In a battery of paired cells, this conductor carries up to 90 A from one pair to the next. The four cell ends lie in one plane, at x ±11.3 and y ±11.7 mm from its centre; at the battery's lower end they can be reached only through 7.4 mm holes in a plastic plate 1.5 mm thick. A thin sensing lead, 0.9 mm over its insulation, also has to be soldered to it midway along one edge, at x 0, without disturbing the joints at the cells. There are five in each battery, so 150,000 are used a year.

Low resistance comes first, so I use copper, 0.5 mm thick. Stamping suits a flat part in this number, and nickel plating protects it.

The outline is 32.6 x 33.4 mm with a window in the middle, which leaves bars 10 mm wide. Two of them run from pair to pair and give 10 mm² together: 40 microhms over 23.4 mm, or 0.3 W at 90 A. The other two join the cells within a pair.

Four dimples rise 1.5 mm through the plate to the cells. Each ends in a 4 mm flat for the laser weld, and its 7 mm base clears the hole. Two slits free a tongue 2.4 mm wide and 4 mm long for the sensing lead, so soldering heat reaches the welds slowly. The 2 mm hole for the die's pilot lies in a cross bar, off the main current path.

CAD program (FreeCAD, mm):

```python
"""Series link. It joins two pairs of cells; its dimples stand up, and its tongue points to +y."""

import FreeCAD as App
import Part
from FreeCAD import Vector

PITCH = 22.6
PITCH_Y = 23.4
ROW_X = PITCH / 2
LINK_T = 0.5
LINK_BAR = 10
LINK_CORNER = 2
LINK_W, LINK_LENGTH = PITCH + LINK_BAR, PITCH_Y + LINK_BAR
DIMPLE_D, PILOT_D = 4, 2  # the dimples reach through the deck to the cells
TAP_W, TAP_LENGTH, TAP_SLIT = 2.4, 4, 1  # the tongue to which a sensing lead is soldered
DECK_T = 1.5
CORNERS = {"front right": (1, 1), "front left": (-1, 1), "rear left": (-1, -1), "rear right": (1, -1)}


def four(x, y):
    return [(sx * x, sy * y) for sx, sy in CORNERS.values()]


def dimples(places, z):
    """The cones of a link's dimples, standing on z."""
    return [Part.makeCone(DIMPLE_D / 2 + DECK_T, DIMPLE_D / 2, DECK_T, Vector(x, y, z)) for x, y in places]


def rounded_plate(width, length, corner):
    """A plate of the link's thickness, centred on the origin, with rounded corners."""
    plate = Part.makeBox(width, length, LINK_T, Vector(-width / 2, -length / 2, 0))
    upright = [e for e in plate.Edges if e.BoundBox.ZLength > LINK_T / 2]
    return plate.makeFillet(corner, upright)


def slit(x):
    """A slit beside the tongue, round at its inner end and open to +y."""
    r = TAP_SLIT / 2
    y = LINK_LENGTH / 2 - TAP_LENGTH + r
    y_end = LINK_LENGTH / 2 + TAP_LENGTH
    left, right = Vector(x - r, y, 0), Vector(x + r, y, 0)
    end = Part.Arc(left, Vector(x, y - r, 0), right).toShape()
    sides = Part.makePolygon([right, Vector(x + r, y_end, 0), Vector(x - r, y_end, 0), left])
    return Part.Face(Part.Wire([end] + sides.Edges)).extrude(Vector(0, 0, LINK_T))


SERIES_DIMPLES = four(ROW_X, PITCH_Y / 2)

link = rounded_plate(LINK_W, LINK_LENGTH, LINK_CORNER)
link = link.cut(rounded_plate(PITCH - LINK_BAR, PITCH_Y - LINK_BAR, LINK_CORNER))
for way in (1, -1):
    link = link.cut(slit(way * (TAP_W + TAP_SLIT) / 2))
link = link.cut(Part.makeCylinder(PILOT_D / 2, LINK_T, Vector(0, -PITCH_Y / 2, 0)))
link = link.fuse(dimples(SERIES_DIMPLES, LINK_T)).removeSplitter()
link = link.cut(dimples(SERIES_DIMPLES, 0))

result = link
Part.show(result)
```
